- Joins a fuse to a contactor in the minus path of a 934 V battery control box, and passes through a current sensor on the way.
- Datum: the fuse's M6 bolt, at the top of the insulator that it screws into. y runs to the back, z up.
- At the datum the fuse's 3 mm tag lies on top of the bar.
- Contactor: tapped M6 pole at y = 139, its 14 mm round seat at z = 25. The can below the seat begins at y = 128, and a barrier stands at y = 153.5.
- Sensor: closed window 22 wide and 11 high, 20 long, centred on y = 40, z = 1.5. It must not be touched, and is slid on before the bar is mounted.
- 100 A continuous, 120 A for two minutes.
- Indoors, dry. The maker needs 3,000 a year.

Two bolts at different heights and a closed sensor window between them settle the form: a straight low run, then a step.

The bar is ETP copper, laser cut and folded, since 3,000 a year do not pay for a die. At 20 × 3.04 mm it carries 100 A at 1.6 A/mm². The 20 mm width leaves 1 mm a side in the sensor's 22 mm window, less the coating, and the sensor slides on from the fuse's end, where nothing is bent.

The step of 25 mm comes 36 mm before the contactor's bolt, so the bar is already up before it meets the can. It ends 10 mm past the bolt, 4.5 mm short of the barrier.

The fuse's end has a round 6.4 mm hole. The other end has a slot with 3 mm of travel, because insulator and contactor are screwed down separately and their distance varies. The copper is bare at its joints, and insulated between them.

The model, in CadQuery:

```python
"""Minus contactor bar."""

import cadquery as cq

LUG_HOLE = 6.4
LUG_PLAY = 3  # one hole of each bolted bar is a slot
MINUS_X, PLUS_X = -160, -106
FUSE_PITCH = 100
DECK_Z = 16
INSULATOR_H = 35
BAR_W = 20
BAR_T = 3.04
BAR_STEP = 36
BAR_Z = DECK_Z + INSULATOR_H
FUSE_Y = 115
FUSE_END_Y = FUSE_Y + FUSE_PITCH
CONTACTORS = [(MINUS_X, 370), (PLUS_X, 295)]
CONTACTOR_H = 60
CONTACTOR_POLES = 32


def lug_slot(y, z, t):
    """Slot along y for an M6 bolt, in a bar that lies on z."""
    return (
        cq.Workplane("XY", origin=(0, y, z))
        .slot2D(LUG_PLAY + LUG_HOLE, LUG_HOLE, 90)
        .extrude(t)
    )


CONTACTOR_Z = DECK_Z + CONTACTOR_H
pitch = CONTACTORS[0][1] - CONTACTOR_POLES / 2 - FUSE_END_Y
rise = CONTACTOR_Z - BAR_Z

end = BAR_W / 2
step = pitch - BAR_STEP
path = [(-end, 0), (step, 0), (step, rise), (pitch + end, rise)]
other = [(pitch + end, rise + BAR_T), (step - BAR_T, rise + BAR_T), (step - BAR_T, BAR_T), (-end, BAR_T)]

inside = cq.selectors.NearestToPointSelector((0, step - BAR_T, BAR_T)) + cq.selectors.NearestToPointSelector(
    (0, step, rise)
)
outside = cq.selectors.NearestToPointSelector((0, step, 0)) + cq.selectors.NearestToPointSelector(
    (0, step - BAR_T, rise + BAR_T)
)

piece = (
    cq.Workplane("YZ")
    .polyline(path + other)
    .close()
    .extrude(BAR_W / 2, both=True)
    .edges(inside)
    .fillet(BAR_T)
    .edges(outside)
    .fillet(2 * BAR_T)
)
piece = piece.edges("|Z").edges("<Y or >Y").fillet(3)
piece = piece.cut(cq.Workplane("XY").circle(LUG_HOLE / 2).extrude(BAR_T))
piece = piece.cut(lug_slot(pitch, rise, BAR_T))

result = piece
```
